Two of these stands, one behind the other, carry the cold chamber of a freeze dryer above its plinth, each taking 300 N downwards through a plastic saddle; the yearly need is 300. From the plinth's top and the stand's centre line, the saddle bolts flat to the front face with two M6 screws 100 mm to either side, 277 mm up, and the plinth takes 4.2 mm tapping screws 14 mm behind that face, at the centre and 120 mm to either side. The chamber's insulation hangs 308 mm up, a condensing unit leaves 26 mm of depth behind the face and its warm air must get past, and the rear stand also holds three rubber blocks 20 mm high on its face, centred 205 mm up, at the centre and 125 mm to either side.

A folded pan does this job with little material: 1.5 mm steel sheet, laser-cut, bent and powder-coated, 280 mm wide and 300 mm high. That leaves 8 mm under the insulation.

All four edges fold back by 24 mm, inside the 26 mm available. The side flanges keep the thin face from buckling, the bottom one is the foot for the three plinth screws, and the top one stiffens the edge next to the saddle.

A window 220 × 150 mm lets the warm air through. It starts 30 mm up and ends at 180 mm, so the rubber blocks, whose lower edge is at 195 mm, still have a full face to stick to. The strips beside it are 30 mm wide. Without counting their flanges, they carry 300 / (2 × 30 × 1.5) = 3.3 MPa. The window's corners have a 15 mm radius. Saddle holes are 6.6 mm and foot holes 4.5 mm, and both stands are the same piece.

CAD program (CadQuery, mm):

```python
"""Cradle. The origin is the middle of the front face, 150 mm above the plinth's top; Y points up, and the flanges fold back towards -Z."""

import cadquery as cq

FRONT_T = 1.5
CRADLE_W, CRADLE_H, CRADLE_FLANGE, CRADLE_WINDOW = 280, 300, 24, (220, 150)
CLEAR_4 = 4.5
CLEAR_6 = 6.6
SADDLE_SCREWS = (100, 23)


def channel(plane, width, t, height, span):
    """A sheet with a flange folded down at both ends of its width."""
    w, bend = width / 2, 2 * t
    return (
        cq.Workplane(plane)
        .moveTo(-w, -height)
        .lineTo(-w, -bend)
        .tangentArcPoint((-w + bend, 0), relative=False)
        .lineTo(w - bend, 0)
        .tangentArcPoint((w, -bend), relative=False)
        .lineTo(w, -height)
        .lineTo(w - t, -height)
        .lineTo(w - t, -bend)
        .tangentArcPoint((w - bend, -t), relative=False)
        .lineTo(-w + bend, -t)
        .tangentArcPoint((-w + t, -bend), relative=False)
        .lineTo(-w + t, -height)
        .close()
        .extrude(span / 2, both=True)
    )


def pan(length, width, t, height, inset=0):
    """A sheet with four flanges folded down; the two along x stop short by inset."""
    a, b = length - 4 * t, width - 4 * t
    return channel("XZ", length, t, height, b).union(
        channel("YZ", width, t, height, a - 2 * inset)
    )


window = (
    cq.Workplane("XY", origin=(0, 30 - CRADLE_H / 2 + CRADLE_WINDOW[1] / 2, 0))
    .rect(*CRADLE_WINDOW)
    .extrude(-FRONT_T)
    .edges("|Z")
    .fillet(15)
)

saddle_holes = (
    cq.Workplane("XY")
    .pushPoints([(s * SADDLE_SCREWS[0], CRADLE_H / 2 - SADDLE_SCREWS[1]) for s in (-1, 1)])
    .circle(CLEAR_6 / 2)
    .extrude(-FRONT_T)
)

cradle_holes = (
    cq.Workplane("XZ", origin=(0, -CRADLE_H / 2, 0))
    .pushPoints([(x, -14) for x in (-120, 0, 120)])
    .circle(CLEAR_4 / 2)
    .extrude(-FRONT_T)
)

result = (
    pan(CRADLE_W, CRADLE_H, FRONT_T, CRADLE_FLANGE, inset=0.5)
    .cut(window)
    .cut(saddle_holes)
    .cut(cradle_holes)
)
```
